Oil leaves a diffusion pump's boiler through this level pipe, and oil condensed in the foreline comes back through it. Distances run along its axis from its inner end.

- Inner end: sits in a 20.2 mm pocket in the S235 boiler floor, over a 12 mm bore. The joint is permanent and vacuum-tight.
- At 49 mm: an 18 x 2 mm return pipe stands on it from above, shaped to a 20 mm cylinder.
- At 86 mm: the mouth of a screw cap comes to rest. From its mouth the cap has 10 mm of M24 x 1.5 thread, a 3 mm relief, then a smooth 20 mm bore from 14.5 to 23 mm deep.

The boiler runs at 240 C, with vacuum inside. The cap's rubber seal sits on your pipe and must stay under 200 C. 120 a year.

It is one turning in S235, which welds to floor and return pipe: 20 mm outside, 12 mm bore, 108 mm long. A 10 mm hole in the top at 49 mm lets the returning oil in.

Length keeps the seal cool. Treated as a fin in still air, the pipe falls from 240 C to about 170 C at its end; at half the length it would stay above 200 C. That is an estimate to be measured.

A 27 mm collar ends at 86 mm and stops the cap, so nobody can overtighten it onto the seal. There is a 3 mm groove in the collar. Then come a thread relief, the M24 x 1.5 thread and a 19.8 mm nose.

The nose carries a 17 x 2 mm FKM O-ring on a 17 mm root. In the cap's 20 mm bore that is 25% squeeze. The ring stands 21 mm across and the cap's thread is 22.4 mm inside, so the thread never scrapes it.

The part in CadQuery (millimetres):

```python
"""Drain pipe, drawn standing on its inner end at z = 0; +Y is the top of the level pipe."""

import cadquery as cq

EDGE = 1
SLIP = 0.2
RETURN_X = 243
RETURN_HOLE = 10
DRAIN_X = 194
DRAIN_D = 20
DRAIN_BORE = 12
DRAIN_L = 108
COLLAR_D, COLLAR_FROM, COLLAR_TO, COLLAR_GROOVE = 27, 77, 86, (23, 80, 3)
CAP_D = 33
CAP_THREAD = 24
CAP_THREAD_L = 10
RELIEF = 3
CAP_BORE = 20
SEAL_D = 17
SEAL_AT = 102
SEAL_W = 2.8


def turned(outline):
    """An outline of (radius, z), revolved."""
    return cq.Workplane("XZ").polyline(outline).close().revolve(360, (0, 0), (0, 1))


def annulus(d, bore, h):
    return cq.Workplane("XY").circle(d / 2).circle(bore / 2).extrude(h)


DRAIN_NOSE = [(CAP_BORE / 2 - 0.6, DRAIN_L), ((CAP_BORE - SLIP) / 2, DRAIN_L - EDGE),
              ((CAP_BORE - SLIP) / 2, COLLAR_TO + CAP_THREAD_L + EDGE), (CAP_THREAD / 2 - EDGE, COLLAR_TO + CAP_THREAD_L + EDGE),
              (CAP_THREAD / 2, COLLAR_TO + CAP_THREAD_L), (CAP_THREAD / 2, COLLAR_TO), (COLLAR_D / 2, COLLAR_TO),
              (COLLAR_D / 2, COLLAR_FROM)]
DRAIN_GROOVES = [(SEAL_D, SEAL_AT, SEAL_W), (CAP_THREAD - 2.5, COLLAR_TO, RELIEF), COLLAR_GROOVE]  # (root, from, width)

part = turned([(DRAIN_BORE / 2, 0), (DRAIN_BORE / 2, DRAIN_L), *DRAIN_NOSE,
               (DRAIN_D / 2, COLLAR_FROM), (DRAIN_D / 2, 0)])
for root, start, width in DRAIN_GROOVES:
    part = part.cut(annulus(CAP_D, root, width).translate((0, 0, start)))

return_hole = (
    cq.Workplane("XZ", origin=(0, 0, RETURN_X - DRAIN_X))
    .circle(RETURN_HOLE / 2)
    .extrude(-DRAIN_D)
)

result = part.cut(return_hole)
```
